An ejector makes vacuum by blowing a jet of air across a chamber into a tube. This part is that tube; it catches the jet and leads it to the silencer.

Datum: a shoulder in the ejector's body, with depths counted inward along the bore.
- From the shoulder inward the bore is 10 mm across, with a chamfer of 0.4 mm at the shoulder that lets an O-ring in. Outward it is 11.8 mm for 16 mm, and a silencer's hollow stud fills the outer 8.
- The nozzle's tip is 37 mm in, with a 1.5 mm hole. It passes about 130 l/min from 6 bar.
- The suction port, 5.2 mm across, enters from the side with its centre 38 mm in, and must stay fully open.
- Exhaust air must not leak back round this part into the chamber.
- With the silencer and the air inlet's fitting off, it has to push out for cleaning. Oil mist and dust pass through it.
- 200 a year.

It is a slim round part with a stepped bore, so it is turned from brass, which drills cleanly and doesn't rust in damp air.

The body runs 35 mm in from the shoulder. The suction port's edge is at 35.4, so the port stays open, and the nozzle's tip is 2 mm from the mouth. The throat is 3.5 mm, over five times the jet's area, which leaves room for the air that is drawn along. A long taper would need a special reamer. I drill it in steps instead, 5 mm and then 6.5 mm toward the outlet.

The outside is 9.94 mm, a slip fit. An O-ring of 7.5 x 1.5 sits in a groove 7.6 mm across near the mouth, squeezed by 20 per cent, and keeps exhaust out of the chamber.

A collar of 11.5 mm rests on the shoulder. It is 7.8 mm long, so the silencer's stud shuts it in with 0.2 mm of play and no other fastening.

The part in build123d (millimetres):

```python
"""Diffuser. The shoulder is at z = 0 and z points outward, so depths along the bore are negative."""

import math
from collections import namedtuple
from build123d import *

UP = (Align.CENTER, Align.CENTER, Align.MIN)
DOWN = (Align.CENTER, Align.CENTER, Align.MAX)
LEAD_IN = 0.5
Thread = namedtuple("Thread", "d pitch drill clear")
G18 = Thread(9.728, 0.907, 8.8, 10)
G14 = Thread(13.157, 1.337, 11.8, 13.5)
END_DRILLED = 16
FITTING_STUDS = {G18: 6, G14: 8}
VENTURI_D = 10
JET_D, JET_COLLAR_D, JET_COLLAR = VENTURI_D - 0.06, 11.5, END_DRILLED - FITTING_STUDS[G14] - 0.2
JET_GROOVE_D = 7.6
SEAL_GROOVE = 2
DIFFUSER_SEAL_Z = -30
DIFFUSER_LENGTH, DIFFUSER_THROAT, DIFFUSER_STEPS = 35, 3.5, ((6.5, 16), (5, 28))


def half_section(*points):
    """The face that is revolved about z, from (radius, z) corners."""
    with BuildSketch(Plane.XZ) as section:
        Polygon(*points, align=None)
    return section.sketch


def drill_point(d):
    return d / 2 / math.tan(math.radians(59))


def blind_hole(d, depth):
    """Cuts a drilled hole, with its point, at the current locations."""
    Cylinder(d / 2, depth, align=DOWN, mode=Mode.SUBTRACT)
    with Locations((0, 0, -depth)):
        Cone(0, d / 2, drill_point(d), align=DOWN, mode=Mode.SUBTRACT)


def seal_groove(outside, floor, z):
    """Cuts an O-ring's groove round a shaft on the z axis."""
    top, bottom = z + SEAL_GROOVE / 2, z - SEAL_GROOVE / 2
    revolve(half_section((floor / 2, bottom), (outside, bottom), (outside, top), (floor / 2, top)), Axis.Z, mode=Mode.SUBTRACT)


with BuildPart() as part:
    Cylinder(JET_D / 2, DIFFUSER_LENGTH, align=DOWN)
    chamfer(part.edges().sort_by(Axis.Z)[0], LEAD_IN)
    seal_groove(JET_D, JET_GROOVE_D, DIFFUSER_SEAL_Z)
    Cylinder(JET_COLLAR_D / 2, JET_COLLAR, align=UP)
    with Locations((0, 0, JET_COLLAR)):
        for d, depth in DIFFUSER_STEPS:
            blind_hole(d, depth)  # drilled steps for a slender cone
        Hole(DIFFUSER_THROAT / 2)

result = part.part
```
